The cap closes a rotary cable joint that floats in a pool, and carries the turning half. It is welded to an ASA tube, 36 mm outside and 31.2 mm inside at the rim. Taking that rim as zero and outward as positive, a flanged plain bush (16 x 18 x 12 mm, flange 24) must sit with its flange's seat at -2 mm, facing inward, and a shaft seal of 16 x 24 x 4 mm starts at +9.6 mm. A 100 N pull on the cable presses the bush outward. Seal and bush must run true to each other. 20,000 are needed yearly, for sun and chlorinated water.

Welding calls for the same plastic as the tube, so the cap is moulded in ASA. A spigot 4 mm long, 31.1 mm at its root, centres it, and the 36 mm shoulder rests on the rim.

The bush goes in from inside and the seal from outside, so each seat is formed by its own core pin. The 18 mm bore widens slightly toward both ends, and grips the bush in the middle, where the pins meet. The seal's seat is 24 mm across and 4.4 mm deep, with a chamfer to start it.

The bush sits in its own thin sleeve, about 2.3 mm thick, with a ring-shaped gap round it. A solid cap would be thick there, and would sink and pull the bore out of round. The outside is stepped for the same reason. At 36 mm all the way, it would leave the cap 4.5 mm thick outside the gap and 5.9 mm round the seal, where about 2.5 mm is wanted, and could pull the seal's seat out of round. So the 36 mm shoulder and its nubs are only 2.5 mm high, and the outside above them is 32 mm across, and 29 mm from +9.6 mm outward, which leaves about 2.5 mm in both places. The end's corner is rounded by 1 mm, which suits that wall. The sleeve hangs from a web 2.2 mm thick: 100 N over 157 mm² is 0.6 MPa in shear. Six small nubs stand on the outside at the shoulder.

The part in FreeCAD (millimetres):

```python
"""Swivel cap. The bush is pressed in from the inside, and the seal from the outside."""

import math
import FreeCAD as App
import Part
from FreeCAD import Vector

SWIVEL_D = 36
SWIVEL_L = 92
SWIVEL_RIM = 78
SWIVEL_NUBS = 6
SWIVEL_BUSH, SWIVEL_BUSH_Z, SWIVEL_SEAL_Z = (16, 18, 12, 24), 76, 87.6


def rect(x0, x1, y0, y1, radius, z):
    """A closed wire round a rectangle with rounded corners, at height z."""
    centres = [(x1 - radius, y1 - radius), (x0 + radius, y1 - radius),
               (x0 + radius, y0 + radius), (x1 - radius, y0 + radius)]
    arcs = [Part.makeCircle(radius, Vector(x, y, z), Vector(0, 0, 1), 90 * k, 90 * k + 90)
            for k, (x, y) in enumerate(centres)]
    edges = []
    for arc, following in zip(arcs, arcs[1:] + arcs[:1]):
        edges.append(arc)
        edges.append(Part.LineSegment(arc.Vertexes[-1].Point, following.Vertexes[0].Point).toShape())
    return Part.Wire(edges)


def prism(x0, x1, y0, y1, radius, z0, z1, draft):
    """A rounded rectangle extruded from z0 to z1, growing smaller by the draft."""
    inset = (z1 - z0) * math.tan(math.radians(draft))
    return Part.makeLoft([rect(x0, x1, y0, y1, radius, z0),
                          rect(x0 + inset, x1 - inset, y0 + inset, y1 - inset, radius - inset, z1)], True, True)


def turned(profile):
    """A profile (radius, z), turned about the z axis."""
    points = [Vector(x, 0, z) for x, z in profile]
    face = Part.Face(Part.makePolygon(points + points[:1]))
    return face.revolve(Vector(0, 0, 0), Vector(0, 0, 1), 360)


def around(count, shape, start=0):
    return [shape.rotated(Vector(0, 0, 0), Vector(0, 0, 1), start + 360 * k / count) for k in range(count)]


r, top, bush, seal = SWIVEL_D / 2, SWIVEL_L - SWIVEL_RIM, SWIVEL_BUSH_Z - SWIVEL_RIM, SWIVEL_SEAL_Z - SWIVEL_RIM
bore, waist, shoulder = SWIVEL_BUSH[1] / 2, (bush + seal) / 2, 2.5

# Above the shoulder the outside steps in, which leaves walls of about 2.5 round the gap and the seal
cap = turned([(13.6, -4), (r - 2.6, -4), (r - 2.45, 0), (r, 0), (r - 0.04, shoulder), (r - 2, shoulder), (r - 2.1, seal), (r - 3.5, seal), (r - 3.56, top),
              (12.3, top), (12, top - 0.4), (11.96, seal), (bore, seal), (bore - 0.06, waist),
              (bore, bush + 0.4), (bore + 0.4, bush), (11.2, bush), (11.35, seal - 2.2), (13.35, seal - 2.2)])

# The outer edge of the top
rim = [e for e in cap.Edges if isinstance(e.Curve, Part.Circle)
       and abs(e.Curve.Center.z - top) < 1e-3 and abs(e.Curve.Radius - (r - 3.56)) < 1e-3]
cap = cap.makeFillet(1, rim)

cap = cap.fuse(around(SWIVEL_NUBS, prism(r - 1, r + 1.5, -1.5, 1.5, 1, 0, shoulder, 2))).removeSplitter()

result = cap
Part.show(result)
```
